This ring is the stiff edge of a vacuum lid that lifts quartz crucibles. It joins a thin steel dome to a rubber seal. Datum: centre of its underside.

- Above: a spun 304 dome, 750 mm outside, 4 mm wall, edge up to 0.8 mm out of place; to be located and welded vacuum-tight.
- Below: a seal ring, 850 mm outside and 745 mm inside. Its rib, 3.8 mm wide and 3.5 mm high on a 756 mm mean diameter, must be gripped and sealed.
- Sixteen M5 screws, equally spaced on 835 mm, reach 12 mm up from the underside.
- A crucible rim, 776 to 809 mm in diameter, pushes up through the seal with 47 kN at full vacuum. Off centre, its inner edge can reach a 760 mm diameter when cool and 755 mm at 80 °C.
- Clean room, 15 to 80 °C.
- 40 needed a year.

The rim pushes about 23 mm outside the dome's wall, so the ring is twisted: 20 N/mm × 23 mm on a 398 mm radius. With 14 mm of thickness and about 41 mm of full-depth width at a screw hole, that gives about 135 MPa. At 10 mm it would exceed the 215 MPa yield of 304.

I cut the blank from plate and turn it to 850 mm outside and 742 mm inside. A rebate of 751.6 mm, 3 mm deep, centres the dome and allows for its error. Since welding distorts the ring, the underside, groove and holes are finished after welding and stress relief.

The groove is 3 mm wide, which squeezes the rib by 21 percent, and 5 mm deep, so the rib never bottoms. Its outer edge, broken by 0.5 mm, is at 760 mm, right at the limit of the rim's reach when cool; at 80 °C the rim can overlap it, with the seal between. The screw holes go right through and leave 5 mm of steel outside them.

CAD program (CadQuery, mm):

```python
"""Rim flange."""

import cadquery as cq

RIM_D = 850
EDGE = 0.5  # broken edges
FLANGE_T = 14
REBATE_DEPTH, REBATE_PLAY = 3, 1.6  # takes the dome as spun, for welding
GROOVE_D, GROOVE_W, GROOVE_DEPTH = 756, 3, 5  # grips the seal's rib
SCREW_CIRCLE, SCREW_COUNT = 835, 16
SCREW_D = 5
DOME_D = 750
WALL = 4
DOME_BORE = DOME_D - 2 * WALL

groove = (
    cq.Workplane("XY")
    .circle((GROOVE_D + GROOVE_W) / 2)
    .circle((GROOVE_D - GROOVE_W) / 2)
    .extrude(GROOVE_DEPTH)
)

flange = (
    cq.Workplane("XY")
    .circle(RIM_D / 2)
    .extrude(FLANGE_T)
    .faces(">Z")
    .edges()
    .chamfer(EDGE)
    .cut(groove)
    .edges("<Z")
    .filter(lambda e: e.radius() < GROOVE_D / 2 + GROOVE_W)
    .chamfer(EDGE)
)

result = (
    flange.faces(">Z")
    .workplane(origin=(0, 0, FLANGE_T))
    .cboreHole(DOME_BORE, DOME_D + REBATE_PLAY, REBATE_DEPTH)
    .faces(">Z")
    .workplane(origin=(0, 0, FLANGE_T))
    .polarArray(SCREW_CIRCLE / 2, 0, 360, SCREW_COUNT)
    .hole(SCREW_D)
)
```
